A solid-state relay in the control box of a heat press switches 13 A and gives off about 16 W while the press warms up. It needs a cooler that also holds it upright inside the box. The relay is 45 mm wide and 60 mm high, with two M4 screws 47.6 mm apart, one above the other. The cooler stands on the box's 1.2 mm sheet floor, which has two 4.5 mm holes for it, 40 mm apart, and air slots in front of them. There is room for 66 mm of width and 140 mm of height, and 45 mm from the relay's back to the box's front wall. There is no fan. 1,000 a year.

With no fan, air has to rise past the fins by itself, so the fins stand upright over the floor slots. A constant section suits an aluminium extrusion, 6063-T6, sawn to 100 mm.

The section is 60 mm wide and 32 mm deep: a 10 mm base with six fins, 2.5 mm thick and 22 mm long. The 9 mm gaps between them are wide enough for slow air and lint. The finned side has about 0.032 m² of surface. The relay's temperature at full load still has to be measured.

The 10 mm base spreads the heat and leaves 3 mm of metal each side of the M4 threads in its lower end. Those two threads, 40 mm apart, hold the cooler to the floor. The relay's two M4 holes go through the base on the centre line, which falls between two fins, so drill and tap run out into open space.

CAD program (FreeCAD, mm):

```python
"""Heat sink."""

import FreeCAD as App
import Part
from FreeCAD import Vector

SINK_W = 60
SINK_D = 32
SINK_H = 100
SINK_BASE = 10
SINK_SCREW = 20
SINK_HOLE, RELAY_PITCH = (4, 0.7, 11, 14), 47.6
SIDES = (-1, 1)


def tapped(d, pitch, thread, drilled):
    """The room of a blind tapped hole, up from z = 0."""
    core = (d - pitch) / 2
    return Part.makeCylinder(d / 2, thread).multiFuse([
        Part.makeCylinder(core, drilled),
        Part.makeCone(core, 0, 0.6 * core, Vector(0, 0, drilled)),
    ])


fin = SINK_D - SINK_BASE / 2
fins = [
    Part.makeBox(2.5, fin, SINK_H, Vector(-SINK_W / 2 + i * (SINK_W - 2.5) / 5, -fin, 0))
    for i in range(6)
]
body = Part.makeBox(SINK_W, SINK_BASE, SINK_H, Vector(-SINK_W / 2, -SINK_BASE / 2, 0))
body = body.multiFuse(fins).removeSplitter()

for side in SIDES:
    body = body.cut(tapped(*SINK_HOLE).translated(Vector(side * SINK_SCREW, 0, 0)))

# M4 for the relay
for side in SIDES:
    start = Vector(0, -SINK_D, SINK_H / 2 + side * RELAY_PITCH / 2)
    body = body.cut(Part.makeCylinder(4 / 2, 2 * SINK_D, start, Vector(0, 1, 0)))

result = body
Part.show(result)
```
